Drips from a seam overhead must not reach a 66 × 100 mm circuit board in the base of an indoor robot. Design the roof for it. Two M3 threads carry the roof, both at the same height: the front one is the datum, the other lies 125.5 mm behind it. The board is centred on the line between them, from 4.5 to 104.5 mm behind the datum and 66 mm below. On one side a wall stands 34 mm from that line. On the other a 9.5 mm round post is centred 26 mm from the line and 4.5 mm ahead of the datum. A gutter passes 17 mm above the threads. The same part must serve a mirrored place on the robot's other side, so 300 are needed a year. Water is the only load.

The roof has to catch water and let it go beyond the board. I make it a shallow channel of 1 mm aluminium 5052, laser-cut and bent up along both long sides. The lips are 8 mm high overall, which leaves 9 mm under the gutter, and water can leave only at the open ends. Those lie 3.5 mm ahead of the board and 26.5 mm behind it.

The channel is 67 mm wide: 0.5 mm more than the board on each side, and 0.5 mm short of the wall. At full width it can't reach the front thread, because the round post is in the way. So the channel starts 1 mm behind the datum, and a 14 mm wide tongue runs 6 mm further forward to the screw. Both 3.4 mm holes lie on the middle line, which lets one part fit either side. The lips' corners are rounded to 2 mm for the fitter's hands.

CAD program (CadQuery, mm):

```python
"""Board cover. A roof over a board, whose lips lead drips past its ends; x runs to the robot's rear.

The origin is the middle of the channel's underside, 66 mm behind the front thread. BOARD_X, COVER_Y and the threads' places are measured in the robot, from the middle between its drive wheels.
"""

import cadquery as cq


def pairs(*points):
    """Each point on the left and on the right of the middle plane."""
    return [(side * p[0], *p[1:]) for p in points for side in (-1, 1)]


CLEAR = {2: 2.4, 2.5: 2.9, 3: 3.4, 4: 4.5, 5: 5.5, 6: 6.6, 2.2: 2.6, 2.9: 3.4, 3.5: 4}  # clearance holes
BOARD_X = 105
COVER = (67, 130, 8)
COVER_T = 1
COVER_Y = 92.5
COVER_TONGUE = (14, 6)
COVER_POSTS, COVER_SEATS = pairs((BOARD_X, 26.5)), pairs((BOARD_X, 152))


def channel(width, length, height, thickness):
    """A U along x, from its outside sizes, bent at an inner radius of one thickness."""
    inside = (
        cq.Workplane("XY", origin=(0, 0, thickness))
        .box(length, width - 2 * thickness, height - thickness, centered=(True, True, False))
        .edges("|X and <Z")
        .fillet(thickness)
    )
    return (
        cq.Workplane("XY")
        .box(length, width, height, centered=(True, True, False))
        .edges("|X and <Z")
        .fillet(2 * thickness)
        .cut(inside)
    )


tongue = (
    cq.Workplane("XY")
    .center(-COVER[1] / 2, 0)
    .rect(2 * COVER_TONGUE[1], COVER_TONGUE[0])
    .extrude(COVER_T)
    .edges("|Z")
    .fillet(3)
)

holes = (
    cq.Workplane("XY")
    .pushPoints([(y - COVER_Y, 0) for _, y in (COVER_POSTS[0], COVER_SEATS[0])])
    .circle(CLEAR[3] / 2)
    .extrude(COVER_T)
)

result = (
    channel(*COVER, COVER_T)
    .edges("|Y and >Z")
    .fillet(2)
    .union(tongue)
    .cut(holes)
)
```
